- Purpose: carries the tool flange's drive from behind a robot's elbow to its wrist, inside a tube that turns separately.
- Datum: the wrist centre; distances run along the shaft.
- Front: a mitre gear with a 12 mm bore, from 12 to 28 mm, then a 1 mm shim.
- Bearings, 12 × 21 × 5 mm: from 29 to 34 and from 1,007 to 1,012 mm. The front one locates the shaft.
- Rear: a spur wheel with a 12 mm bore, from 1,012 to 1,028 mm.
- The tube's bore is 20 mm. A steady bush can sit in it at 520 mm, bored to suit the shaft.
- A plate closes the gear room at 1,034 mm.
- Torque 7.5 N m at peak, both ways; 2,500 rpm.
- Yearly need: 400.

Whirling decides the thickness. A 16 mm steel shaft on bearings 978 mm apart would whirl at about 2,000 rpm, below its running speed. With the bush at 520 mm the spans are halved and the limit rises to about 8,100 rpm. Sixteen millimetres also leaves the bush a 2 mm wall inside the tube.

The shaft is bright C45 bar, and only its ends are turned, keywayed and ground. Both ends step down to 12.01 mm for gears and bearings, and the steps at 34 and 1,007 mm form the bearings' shoulders.

Closed keyways, 4 mm wide and 2.5 deep, drive both gears. On the 9.5 mm left beside a keyway, 7.5 N m gives about 45 MPa of shear. A circlip groove at 1,028 mm keeps the wheel on, and the shaft ends at 1,031, 3 mm short of the plate.

The model, in OpenSCAD:

```openscad
// Inner shaft.

$fn = 96;

RING_FIT = 0.01;  // a small bearing's ground seat, m5 or N6
KEY = [4, 2.5];  // DIN 6885 for a 12 shaft: width, depth in shaft
CIRCLIP = [11.5, 1.1];  // DIN 471 for a 12 shaft: groove, its width
WRIST_GEAR_W = 14;
J6_PLANE = 1014;
MID_FRONT = 29;
MID_END = 1012;
INNER_D = 16;
SHAFT_D = 12;
J6_BACK = J6_PLANE + WRIST_GEAR_W;
INNER_KEYS = [[21, 12], [J6_PLANE + 6, 12]];  // middle, length
eps = 0.01;

// A round bar from z0 to z1 with chamfered ends.
module bar(d, z0, z1, chamfer = 0.5) {
    r = d / 2;
    rotate_extrude()
        polygon([
            [0, z0], [r - chamfer, z0], [r, z0 + chamfer],
            [r, z1 - chamfer], [r - chamfer, z1], [0, z1]
        ]);
}

// A closed keyway in a shaft, toward +x.
module key_seat(shaft, middle, length) {
    r = KEY[0] / 2;
    translate([shaft / 2 - KEY[1], 0, middle])
        rotate([0, 90, 0])
            linear_extrude(10)
                hull()
                    for (x = [r - length / 2, length / 2 - r])
                        translate([x, 0]) circle(r);
}

module clip_groove(shaft, z) {
    translate([0, 0, z])
        difference() {
            cylinder(d = shaft + 2, h = CIRCLIP[1]);
            translate([0, 0, -eps])
                cylinder(d = CIRCLIP[0], h = CIRCLIP[1] + 2 * eps);
        }
}

difference() {
    union() {
        bar(SHAFT_D + RING_FIT, 12, J6_BACK + 3);
        bar(INNER_D, MID_FRONT + 5, MID_END - 5);
    }
    clip_groove(SHAFT_D, J6_BACK);
    for (key = INNER_KEYS)
        key_seat(SHAFT_D, key[0], key[1]);
}
```
